Round the main reducer of a robot's base runs an open annular room, and this lid keeps spatter out of it. It lies on the base's rim, 312 mm inside and 364 mm outside, with eleven lugs to radius 193 mm; each has an M6 thread at radius 183 mm, at 30° steps with the one at 180° left out. There a stop sleeve 30 mm across stands at radius 190 mm and may bend 13 mm either way, and the base is cut away 64 mm wide from radius 174 mm outward. The reducer, 250 mm across, should lift out past the lid. Above the rim face, a turning disc of 324 mm runs at 6 mm and a stop lug sweeps at 10 mm out to radius 198 mm. Yearly need: 150.

Height decides this part. A 4 mm plate leaves 2 mm to the turning disc, and a 3.3 mm button head on top of it still passes 2.7 mm under the sweeping lug. Flat mild steel S235, laser-cut and painted, does that without any machining.

The outline follows the rim and its lugs, so nothing of the lid stands out past the base. The 270 mm bore lets the 250 mm reducer out with 10 mm to spare all round. It also leaves the lid reaching 27 mm under the turning disc, and that narrow overlap is what keeps spatter out.

At 180° the lid is cut away 64 mm wide, like the base. This leaves 17 mm on each side of the sleeve, more than the 13 mm that it may bend. Eleven 6.6 mm holes match the threads.

The part in FreeCAD (millimetres):

```python
"""Base lid. Z = 0 is the underside of the base's foot, on the axis of the reducer; the rim face, on which the lid lies, is at Z = 116."""

import FreeCAD as App
import Part
from FreeCAD import Vector
import math

CLEAR = {3: 3.4, 4: 4.5, 5: 5.5, 6: 6.6, 8: 9, 10: 11, 16: 18}
BASE_R = 174
BASE_TOP = 116
RIM_R = 182
LUGS = 12
LUG_R = 193
LUG_WIDTH = 32
LID_PCD = 366
LID_THICK, LID_BORE = 4, 270
STOP_R = 190
STOP_BOSS = 44
STOP_ROOM = 64
ORIGIN = Vector(0, 0, 0)
Z = Vector(0, 0, 1)


def polar(r, angle):
    return r * math.cos(math.radians(angle)), r * math.sin(math.radians(angle))


def bolt_circle(pcd, count, start=0):
    return [polar(pcd / 2, start + k * 360 / count) for k in range(count)]


def upright_edges(shape):
    return [e for e in shape.Edges if abs(e.Vertexes[0].Z - e.Vertexes[-1].Z) > 1]


LID_SPOTS = bolt_circle(LID_PCD, LUGS, 180)[1:]


def rim_plate():
    """The rim of the base with its lugs; the J1 stop stands in place of the rear one."""
    corners = [(RIM_R - 6, -LUG_WIDTH / 2 - 9), (LUG_R, 3 - LUG_WIDTH / 2), (LUG_R, LUG_WIDTH / 2 - 3), (RIM_R - 6, LUG_WIDTH / 2 + 9)]
    points = [Vector(x, y, BASE_TOP) for x, y in corners]
    lug = Part.Face(Part.makePolygon(points + points[:1])).extrude(Z * LID_THICK)
    # The seam of the disc lies inside the first lug
    disc = Part.makeCylinder(RIM_R, LID_THICK, Vector(0, 0, BASE_TOP)).rotated(ORIGIN, Z, 5)
    lugs = [lug.rotated(ORIGIN, Z, k * 360 / LUGS) for k in range(LUGS) if 2 * k != LUGS]
    rim = disc.fuse(lugs).removeSplitter()
    return rim.makeFillet(6, upright_edges(rim))


def stop_room():
    room = Part.makeBox(STOP_R + STOP_BOSS - BASE_R, STOP_ROOM, LID_THICK + 2, Vector(-STOP_R - STOP_BOSS, -STOP_ROOM / 2, BASE_TOP - 1))
    return room.makeFillet(8, upright_edges(room))


def make_base_lid():
    holes = [(0, 0, LID_BORE)] + [(x, y, CLEAR[6]) for x, y in LID_SPOTS]
    cutters = [Part.makeCylinder(d / 2, LID_THICK + 2, Vector(x, y, BASE_TOP - 1)) for x, y, d in holes]
    return rim_plate().cut([stop_room()] + cutters)


result = make_base_lid()
Part.show(result)
```
